Two small pumps stand side by side on the thin floor of a wet bay in a boat, with their motors hanging into the dry space below. This part backs that floor and takes the pumps' screws.

Datum: the floor's underside, midway between the motors; x aft, y to starboard.

- The floor is formed ASA, 1.5 to 4 mm thick.
- Motors: 28 mm diameter, 66 mm long, axes at y -43 and +43. They are lowered in from above.
- Each pump has two M3 screws, at (-19, +25) and (+19, -25) from its axis. They reach about 5.4 mm below the datum.
- An O-ring of 35 mm mean diameter under each pump pushes the floor down with roughly 110 N. The floor must stay flat.
- Peak motor torque is 0.5 N m.
- No water may pass along the screws.
- A pipe flange begins 75 mm aft of the motors' line.

One plate for both pumps keeps their seats in one plane and stiffens the floor between them. I rout it from ASA plate, which bonds to the ASA floor and expands with it.

The screw holes must not leak, so they are blind. Each is 4 mm in diameter and 8 mm deep with a flat bottom, for a heat-set M3 insert 6 mm long. In a 10 mm plate that leaves 2 mm of closed plastic below.

Torque hardly loads them. The two screws of a pump lie √(38² + 50²) = 63 mm apart, so 0.5 N m gives 8 N at each.

The motor holes are 29 mm, with 0.5 mm of play all round. The plate is 64 x 152 mm with 8 mm corners. Fore and aft it leaves 17.5 mm beside each motor hole and stays well clear of the pipe flange. Across, the outermost inserts sit 8 mm from the edge.

The model, in OpenSCAD:

```openscad
// Pump pad. Bonded under the bay's floor; its inserts are blind.

$fn = 96;

FRAME_T = 10;
INSERT_DEPTH = 8;
PUMP_Y = 43;
PAD_SIZE = [64, 152];
CORNER_PITCH = [38, 50];
SMALL_INSERT_D = 4;
MOTOR_HOLE = 29;
eps = 0.01;

PUMP_SEATS = [[0, -PUMP_Y], [0, PUMP_Y]];
// Two opposite corners of the pump's foot
FOOT_HOLES = [
    [-CORNER_PITCH[0] / 2, CORNER_PITCH[1] / 2],
    [CORNER_PITCH[0] / 2, -CORNER_PITCH[1] / 2]
];

// A block with round corners.
module plate(size, radius, low, high) {
    translate([0, 0, low])
        linear_extrude(height = high - low)
            offset(r = radius)
                square([size[0] - 2 * radius, size[1] - 2 * radius], center = true);
}

difference() {
    plate(PAD_SIZE, 8, -FRAME_T, 0);

    for (seat = PUMP_SEATS)
        translate(seat) {
            translate([0, 0, -FRAME_T - eps])
                cylinder(d = MOTOR_HOLE, h = FRAME_T + 2 * eps);

            for (spot = FOOT_HOLES)
                translate([spot[0], spot[1], -INSERT_DEPTH])
                    cylinder(d = SMALL_INSERT_D, h = INSERT_DEPTH + eps);
        }
}
```
